- A sprung ankle in a walking exoskeleton needs a follower between its rear coil spring and the rocking foot bracket.
- All heights are from the ankle axis, along the follower's own axis.
- Below: an aluminium lobe of 10 mm radius. Its top moves between 3.7 mm (toes up) and 16.3 mm (toes down), and up to 1.1 mm sideways.
- Guide: an 8 mm hole from 16.3 to 23 mm, opening into a 20.5 mm channel.
- Spring: 13.4 mm outside, 9.2 mm inside, about 52 mm long with toes up and 40 mm with toes down. It presses with 120 to 250 N and must not buckle.
- Above: a set screw closes the channel at about 79 mm.
- The spring must act over the whole travel.
- Greased, one stroke per step. Twenty a year.

It slides in aluminium and rubs on aluminium at every step, so it is turned from phosphor bronze, which runs well on both with grease.

The 7.9 mm nose fits the guide hole and ends flat. The lobe's contact wanders only 1.1 mm, so it stays on the face. The nose is 20 mm long: with toes up, the head stops 0.7 mm above the channel's floor, so the spring never loses the lobe.

The head is 20.3 mm across and 3 mm thick. It seats the spring and gives a second guide in the channel. An 8.5 mm stem runs 31 mm up inside the coil to keep it straight. With toes down its tip reaches 70.3 mm, which leaves more than 8 mm to the set screw. A 1 mm chamfer on the tip helps the spring on.

The model, in build123d:

```python
"""Plunger. Z = 0 is the flat face that rests on the lobe, not the ankle axis; Z points up to the spring."""

from functools import cache
from math import radians, sin
from build123d import *

ANKLE_RANGE = (-25, 15)
EASE = 0.3
SLIDE_PLAY = 0.1
ANKLE_MID = sum(ANKLE_RANGE) / 2
PLUNGER_U = 18.5
LOBE_R = 10


def plunger_height(ankle, way):
    """The face of the front (1) or rear (-1) plunger."""
    return LOBE_R + way * PLUNGER_U * sin(radians(ankle - ANKLE_MID))


PLUNGER_SEAT = 23
PLUNGER_BORE = 8
PLUNGER_HEAD = (20.3, 3)
PLUNGERS = {-1: (20, 8.5, 31), 1: (PLUNGER_SEAT - plunger_height(0, 1), 10, 49)}
STEM_LEAD = 1


def lathe(profile):
    """The solid of a closed (radius, z) profile."""
    return Solid.revolve(Face(Wire.make_polygon([(r, 0, z) for r, z in profile])), 360, Axis.Z)


def plunger_profile(way):
    """From the spring's guide to the flat face."""
    (nose, guide, length), head, r = PLUNGERS[way], PLUNGER_HEAD[0] / 2, (PLUNGER_BORE - SLIDE_PLAY) / 2
    seat = nose + PLUNGER_HEAD[1]
    return [(guide / 2, seat + length), (guide / 2, seat), (head, seat), (head, nose), (r, nose), (r, EASE), (r - EASE, 0)]


@cache
def make_plunger(way=-1):
    with BuildPart() as plunger:
        profile = plunger_profile(way)
        add(lathe([(0, profile[0][1]), *profile, (0, 0)]))
        chamfer(plunger.edges().sort_by(Axis.Z)[-1], STEM_LEAD)
    return plunger.part


result = make_plunger()
```
